- Rear part of a figure's bell skirt. Datum: figure's axis and floor, +y back, angles from +x.
- Outside half width/half depth: 296/296 at 6 mm height, 261.5/242 at 330, 219/193 at 514.
- Side panels meet it at 38° and 142°; their 15 mm tongues lie 3.2 mm under its skin.
- It stands on a 574 mm plate, 18 to 22 mm high, with rim notches from 44.7° to 52.1° and from 124.7° to 132.1° (10 mm deep) for a 5° turn, and an M5 thread at (0, 258).
- The upper skirt sits on top: lip half axes 189.5 x 163.5, M4 threads at (0, 174) and (±115, 143).
- Panel parts at 70 mm height: M8 at x = 80, M12 at 40, M16 at -42.
- Hands and tools must reach feet inside; a 230 x 250 mm door, centred at 235 mm, closes flush.
- A lean on the figure lifts each rim hold by about 220 N.
- One a year.

A single double-curved shell with this many fittings is printed in nylon powder, with no mould. It is about 466 mm wide and 508 mm high, so it stands upright across the printer's corners. The wall is 3 mm.

A ledge stands on the plate's rim, and two hooks with 6 mm thick toes turn under it. The toe's 22 mm length hangs on the hem: 220 × 5.5 / (22 × 6² / 6) = 9 MPa, low for nylon. A tab takes the M5 locking screw.

The door lies in a rebate 3.3 mm deep and 0.3 mm larger all round, on a land that leaves a clear opening of 218 x 238 mm. Brass M4 inserts sit in four pockets, 10 mm under the skin.

Socket, fuse and switch need flat faces on a curved wall, so each has a 5 mm thick pad, flat under rim and nut. A 5 mm flange at the top carries the upper skirt, with 5.5 mm holes for its M4 screws.

The part in build123d (millimetres):

```python
"""Lower skirt back. It has the door's rebate, the tab of the locking screw, and supply socket, fuse and switch"""

import functools
import math
from itertools import accumulate
from build123d import *

LOWER_SKIRT = ((6, 296, 296), (90, 291, 287), (170, 283.5, 275), (250, 274, 260), (330, 261.5, 242), (420, 241.5, 217.5), (472, 227, 202), (514, 219, 193))
UPPER_SKIRT = (LOWER_SKIRT[-1], (620, 190.5, 167), (730, 161.5, 142), (800, 147.5, 130), (878, 139.5, 123))
TORSO = ((967, 146, 128, 2), (1033, 160, 128, 2.3), (1115, 183, 127, 2.7), (1184, 197, 122, 3), (1230, 200, 112, 3.2),
         (1270, 194, 94, 3.5), (1294, 182, 74, 4), (1306, 168, 58, 4.5))
HEM_Z = LOWER_SKIRT[0][0]
SEAM_Z = UPPER_SKIRT[0][0]
TORSO_Z = TORSO[0][0]
WALL = 3  # printed shells
FIT = 0.15
LIP_PLAY, M4_HOLE, M5_HOLE = 0.5, 5.5, 6.2  # between large printed rings: play a side, and screw holes
PANEL = 5
PANEL_RISE = 0.5
INLET_Z, SOCKET_X, FUSE_X, SWITCH_X = 70, 80, 40, -42  # at the back
LOWER_SIDE = 38
PRINT_TURN = 45
LEDGE_W, LEDGE_T, HEM_PLAY = 6, 5, 1  # the ledge with which the hem stands on the base plate's rim, and its play a side
HOOK_R, HOOK_T, HOOK_ANGLES = 278, 6, [a + turn for turn in (0, 180) for a in (0, 50, 130)]  # bayonet under that rim
HOOK_POST = 2
HOOK_TOE = 4.5
LOCK_R = 258
DOOR_W, DOOR_H, DOOR_Z, DOOR_CORNER, DOOR_REBATE, PASSAGE_CORNER = 230, 250, 235, 18, 6, 56  # to the feet and the inlets' nuts
DOOR_CUP, DOOR_DEPTH, DOOR_GAP = 15, 10, 0.3  # the cups of its screws, their seats under the skin, and its play
SEAM_OPENING = (190, 164)
SEAM_BOLTS = (200, 174)
SEAM_FLANGE = 5
SEAM_ANGLES = [a + turn for turn in (0, 180) for a in (0, 55, 90, 125)]
BASE_D, BASE_T, BASE_Z = 574, 4, 18  # as wide as the hem lets it be
BASE_TOP = BASE_Z + BASE_T
HEM_TOP = BASE_TOP + LEDGE_T
INSERTS = {4: (8, 5.6, 6.3, 7.9, 0.8), 5: (10, 6.4, 7.1, 8.7, 1)}


def between(rows, z):
    """The row at height z, on a curve through the given rows that never overshoots them."""
    rates = [[(v - u) / (b[0] - a[0]) for u, v in zip(a, b)] for a, b in zip(rows, rows[1:])]
    slopes = [rates[0], *([2 * p * q / (p + q) if p * q > 0 else 0 for p, q in zip(a, b)] for a, b in zip(rates, rates[1:])), rates[-1]]
    k = min(max(sum(row[0] <= z for row in rows) - 1, 0), len(rows) - 2)
    h = rows[k + 1][0] - rows[k][0]
    t = min(max((z - rows[k][0]) / h, 0), 1)
    past = z - rows[k][0] - t * h
    return [(1 + 2 * t) * (1 - t) ** 2 * a + t * (1 - t) ** 2 * h * p + t * t * (3 - 2 * t) * b + t * t * (t - 1) * h * q + past * (b - a) / h
            for a, b, p, q in zip(rows[k], rows[k + 1], slopes[k], slopes[k + 1])]


def row_at(rows, z, inset=0):
    """The same, so far under the skin."""
    (_, a, b, *rest), low, high = between(rows, z), between(rows, z - 1), between(rows, z + 1)
    return [z, a - inset * math.hypot(1, (high[1] - low[1]) / 2), b - inset * math.hypot(1, (high[2] - low[2]) / 2), *rest]


def oval(z, a, b, n=2, x=0, y=0):
    turns = [math.tau * (k / 32 + 0.25) for k in range(32)]
    full = [(abs(math.cos(t)) ** n + abs(math.sin(t)) ** n) ** (-1 / n) for t in turns]
    points = [Vector(x + a * r * math.cos(t), y + b * r * math.sin(t), z) for t, r in zip(turns, full)]
    return Wire([Edge.make_spline(points, periodic=True, parameters=list(range(33)))])


def spaced(rows, z0, z1, inset, count):
    """Rows at even steps along the skin."""
    fine = [row_at(rows, z0 + (z1 - z0) * k / 400, inset) for k in range(401)]
    run = [0, *accumulate(math.dist(p[:3], q[:3]) for p, q in zip(fine, fine[1:]))]
    return [fine[min(range(401), key=lambda i: abs(run[i] - run[-1] * k / (count - 1)))] for k in range(count)]


@functools.cache
def body(rows, z0, z1, inset=0, count=2):
    """The solid under the skin between two heights."""
    return Solid.make_loft([oval(*row) for row in spaced(rows, z0, z1, inset, count)])


def skin_plane(rows, x, z, side=-1):
    """The plane that touches the front (side -1) or the back of an elliptic body; its z points outward."""
    def point(x, z):
        _, a, b, *_ = between(rows, z)
        return Vector(x, side * b * math.sqrt(1 - (x / a) ** 2), z)
    across, up = point(x - side, z) - point(x + side, z), point(x, z + 1) - point(x, z - 1)
    return Plane(point(x, z), x_dir=across, z_dir=across.cross(up))


def around(radius, angles):
    """Points on a circle, or on an ellipse of two radii."""
    a, b = radius if isinstance(radius, tuple) else (radius, radius)
    return [(a * math.cos(math.radians(t)), b * math.sin(math.radians(t))) for t in angles]


def level(z):
    return Plane.XY.offset(z)


def upright(y):
    """The plane at this y, with x across and heights up; it looks to the front."""
    return Plane.XZ.offset(-y)


def rod(plane, points, d, length):
    """Round bosses or holes from a plane along its z (back from it, if the length is negative)."""
    return [Solid.make_cylinder(d / 2, abs(length), Plane(plane.from_local_coords((*p, min(length, 0))), plane.x_dir, plane.z_dir)) for p in points]


def insert_holes(plane, points, thread, way=-1):
    """Each with a recess, so that the insert's head lies flush."""
    length, hole, _, head, head_h = INSERTS[thread]
    return [deep + recess for deep, recess in zip(rod(plane, points, hole, way * (length + 2)), rod(plane, points, head + 2 * FIT, way * head_h))]


def wedge(first, last, radius=BASE_D):
    """What lies between two angles about the figure's axis."""
    with BuildSketch() as sketch:
        Polygon((0, 0), *around(radius, (first, (first + last) / 2, last)), align=None)
    return sketch.sketch


def lugs(radius, angles, width):
    """Lugs that run outward from a bolt circle into the wall."""
    with BuildSketch() as sketch:
        for (x, y), angle in zip(around(radius, angles), angles):
            with Locations(Location((x, y), angle)):
                Circle(width / 2)
                Rectangle(60, width, align=(Align.MIN, Align.CENTER))
    return sketch.sketch


def turned(*outline):
    """The half section of a round piece, as radius and height."""
    with BuildSketch(Plane.XZ) as sketch:
        Polygon(*outline, align=None)
    return sketch.sketch


SOCKET_PLANE, FUSE_PLANE, SWITCH_PLANE = (skin_plane(LOWER_SKIRT, x, INLET_Z, 1).offset(PANEL_RISE) for x in (SOCKET_X, FUSE_X, SWITCH_X))
INLET_HOLES = ((SOCKET_PLANE, 8.3), (FUSE_PLANE, 12.3), (SWITCH_PLANE, 16.3))
DOOR_SEATS = [Plane(skin_plane(LOWER_SKIRT, x * (DOOR_W / 2 - DOOR_CORNER + 4), DOOR_Z + z * (DOOR_H / 2 - DOOR_CORNER + 4), 1).origin, (1, 0, 0), (0, 1, 0)).offset(-DOOR_DEPTH)
              for x in (-1, 1) for z in (-1, 1)]
SEAM_POINTS = around(SEAM_BOLTS, SEAM_ANGLES)


def under_skin(rows, inset):
    """The solid so far under a section's skin, running on past both ends."""
    return body(rows, rows[0][0] - 5, rows[-1][0] + 5, inset, 24)


def hook():
    """Its toe turns under the base plate's rim until its post meets the notch's end"""
    outer, toe = BASE_D / 2 + WALL, BASE_Z - LIP_PLAY
    with BuildPart() as part:
        for top, arc in ((BASE_TOP, HOOK_POST), (toe, HOOK_POST + HOOK_TOE)):
            revolve(turned((HOOK_R, toe - HOOK_T), (outer, toe - HOOK_T), (outer, top), (HOOK_R, top)), Axis.Z, arc)
        chamfer(part.edges().filter_by_position(Axis.Z, toe, toe).filter_by(GeomType.LINE).sort_by(Axis.Y)[-1], 1.5)  # lead-in
    return part.part


@functools.cache
def lower_section():
    """The whole ring: its hem centres on the base plate, and a flange lies under the seam"""
    bore, ledge = BASE_D / 2 + HEM_PLAY, BASE_D / 2 - LEDGE_W
    hem = turned((0, HEM_Z), (bore + 2, HEM_Z), (bore, HEM_Z + 3), (bore, BASE_TOP), (ledge, BASE_TOP), (ledge, HEM_TOP), (0, HEM_TOP))
    hooks = [hook().rotate(Axis.Z, angle) for angle in HOOK_ANGLES]
    with BuildPart() as part:
        add(body(LOWER_SKIRT, HEM_Z, SEAM_Z, 0, 24))
        add(body(LOWER_SKIRT, HEM_TOP, SEAM_Z - SEAM_FLANGE, WALL, 24), mode=Mode.SUBTRACT)
        revolve(hem, Axis.Z, mode=Mode.SUBTRACT)
        add(hooks)
        with BuildSketch(level(SEAM_Z)):
            Ellipse(*SEAM_OPENING)
            with Locations(*SEAM_POINTS):
                Circle(M4_HOLE / 2)
        extrude(amount=-SEAM_FLANGE, mode=Mode.SUBTRACT)
    return part.part


def segment(section, middle, half):
    with BuildPart() as part:
        extrude(wedge(middle - half, middle + half), amount=TORSO_Z)
        add(section, mode=Mode.INTERSECT)
    return part.part


def cornerwise(piece):
    """A segment as it stands in the printer."""
    with BuildPart() as part:
        add(piece.rotate(Axis.Z, PRINT_TURN))
    return part.part


def with_panels(shell, *holes):
    """A hole for each button or inlet, in a pad that is flat under its rim and under its nut."""
    with BuildPart() as part:
        add(shell)
        for plane, d in holes:
            add([*rod(plane, [(0, 0)], d + 7, -PANEL), *rod(plane.offset(-WALL), [(0, 0)], d + 11, WALL - PANEL)])
            add(rod(plane, [(0, 0)], d, -PANEL), mode=Mode.SUBTRACT)
    return part.part


def door_outline(more, corner=DOOR_CORNER):
    """The door's outline, so much larger all round, drawn through the skirt's back."""
    with BuildPart() as part:
        with BuildSketch(upright(0)):
            with Locations((0, DOOR_Z)):
                RectangleRounded(DOOR_W + 2 * more, DOOR_H + 2 * more, corner + more)
        extrude(amount=-BASE_D)
    return part.part


def door_layer(more, outer, inner):
    """What lies within that outline, between two depths under the skin."""
    return (door_outline(more) & under_skin(LOWER_SKIRT, outer)) - under_skin(LOWER_SKIRT, inner)


shell, tab = segment(lower_section(), 90, 90 - LOWER_SIDE), lugs(LOCK_R, [90], 24)
frame, rebate = door_layer(DOOR_REBATE, WALL / 2, 2 * WALL + DOOR_GAP), door_layer(DOOR_GAP, -WALL, WALL + DOOR_GAP)
passage = door_outline(-DOOR_REBATE, PASSAGE_CORNER)
with BuildPart() as part:
    add([shell, frame])
    add([rod(seat.offset(-12), [(0, 0)], DOOR_CUP + 2 * WALL, 40)[0] & under_skin(LOWER_SKIRT, WALL + 1) for seat in DOOR_SEATS])
    add([rebate, passage], mode=Mode.SUBTRACT)
    for seat in DOOR_SEATS:
        add([*rod(seat, [(0, 0)], DOOR_CUP + 2 * LIP_PLAY, 2 * DOOR_DEPTH), *insert_holes(seat, [(0, 0)], 4)], mode=Mode.SUBTRACT)
    with BuildSketch(level(BASE_TOP)):
        add(tab)
        Circle(BASE_D / 2, mode=Mode.INTERSECT)
        with Locations((0, LOCK_R)):
            Circle(M5_HOLE / 2, mode=Mode.SUBTRACT)
    extrude(amount=LEDGE_T)

result = cornerwise(with_panels(part.part, *INLET_HOLES))
```
